Middle gear of a three-stage drive in a citrus juicer's base. Heights are from the table, in mm; all teeth have 20 degrees of pressure angle.
- It turns on a fixed steel pin, 5 across, between a seat at 38.0 and a stop at 52.0.
- It is driven at 55:14 by an acetal pinion with 14 teeth of module 0.7, between heights 37 and 44, 24.15 away.
- It drives, at 14:43, an acetal wheel with 43 teeth of module 1, 28.5 away. That wheel slides: its teeth lie at 47.7 to 55.1 at rest and at 44.2 to 51.6 when pressed.
- A spring 16 across stands on the driven wheel's axis.
- It carries 0.52 N m when the motor stalls, in either direction, and runs at 194 rpm.
- Kitchen air, warm when running, with greased teeth.
- 200,000 a year.

Both mates are acetal, so this gear is PA6: unlike plastics wear less on each other. It is one moulding, with a wheel of 55 teeth from 38 to 43.5 mm and a pinion of 14 teeth above it, up to 51.5 mm. That leaves 0.5 mm of end play. The pinion is long enough to mesh over 7.3 mm when the sliding wheel is pressed home.

PA6 swells in room air, by about 0.7%. Moulded to its nominal size, the large wheel would grow into its mate, so it is moulded that much smaller, 39.2 mm over the tips. Swollen, it still passes the spring by nearly 0.8 mm.

The wheel is hollowed from below to a 2 mm web, with a hub 8.3 mm across round the pin, so that no thick section pulls the teeth out of round. The bore has 0.15 mm of play on the pin.

CAD program (CadQuery, mm):

```python
"""Second gear."""

from math import acos, cos, degrees, pi, radians, sin, tan
import cadquery as cq

WALL = 2
DRAFT = 0.6
PINION_N = 14
WHEEL_N = 55
FINE, COARSE, SHIFT, BACKLASH = 0.7, 1, 0.3, 0.2  # the two modules; shift and backlash in modules
DEDENDUM, DEEP_ROOT = 1.25, 1.35  # in modules; the fine pinions' round roots lie deeper, clear of the wheels' tip corners
FLANK_DEEP = 0.75  # in modules; there a wheel's flank runs smoothly into its round root
SWELL = 0.007  # PA6 grows by this in room air, so the second wheel is moulded that much under size
WHEEL_HOLLOW = 8.5  # modules from pitch diameter to the rim's inside
SECOND_Z = (38, 43.5, 51.5)
PINS = [(4, 22), (5, 26)]
PIN_PLAY = 0.15


def slope(angle):
    return tan(radians(angle))


def polar(r, angle):
    return r * cos(radians(angle)), r * sin(radians(angle))


def post(d, root, tip):
    """A drafted round post or core pin, d across at its root."""
    tip_r = d / 2 - abs(tip - root) * slope(DRAFT)
    return (
        cq.Workplane("XZ")
        .polyline([(0, root), (d / 2, root), (tip_r, tip), (0, tip)])
        .close()
        .revolve(360, (0, 0, 0), (0, 1, 0))
    )


def rod(d, z0, z1):
    return cq.Workplane("XY", origin=(0, 0, z0)).circle(d / 2).extrude(z1 - z0)


def teeth(count, module, z0, z1):
    """20 degree involute teeth with round roots. A pinion has a tooth on +x, a wheel a gap."""
    shift = SHIFT if count == PINION_N else -SHIFT
    dedendum = DEEP_ROOT if (count, module) == (PINION_N, FINE) else DEDENDUM
    r, step = module * count / 2, 360 / count
    base, tip, root = r * cos(radians(20)), r + module * (1 + shift), r - module * (dedendum - shift)
    low = max(base, r - module * (FLANK_DEEP - shift))
    middle = (low + tip) / 2

    def involute(radius):
        return tan(acos(base / radius)) - acos(base / radius)

    def half(radius):
        return degrees((pi / 2 + 2 * shift * slope(20) - BACKLASH / 2) / count + involute(r) - involute(radius))

    first = step * 0.5 * (shift < 0)
    profile = cq.Workplane("XY", origin=(0, 0, z0)).moveTo(*polar(low, first - half(low)))
    for k in range(count):
        a = first + step * k
        profile = (
            profile
            .threePointArc(polar(middle, a - half(middle)), polar(tip, a - half(tip)))
            .lineTo(*polar(tip, a + half(tip)))
            .threePointArc(polar(middle, a + half(middle)), polar(low, a + half(low)))
            .threePointArc(polar(root, a + step / 2), polar(low, a + step - half(low)))
        )
    return profile.close().extrude(z1 - z0)


levels = SECOND_Z
wheel_module = FINE * (1 - SWELL)
pinion_module = COARSE
pin_d = PINS[1][0]

result = (
    teeth(WHEEL_N, wheel_module, *levels[:2])
    .cut(post(wheel_module * (WHEEL_N - WHEEL_HOLLOW), levels[0], levels[1] - WALL))
    .union(teeth(PINION_N, pinion_module, *levels[1:]))
    .union(post(pin_d + 3.3, levels[1] - WALL, levels[0]))
    .cut(rod(pin_d + PIN_PLAY, levels[0], levels[2]))
)
```
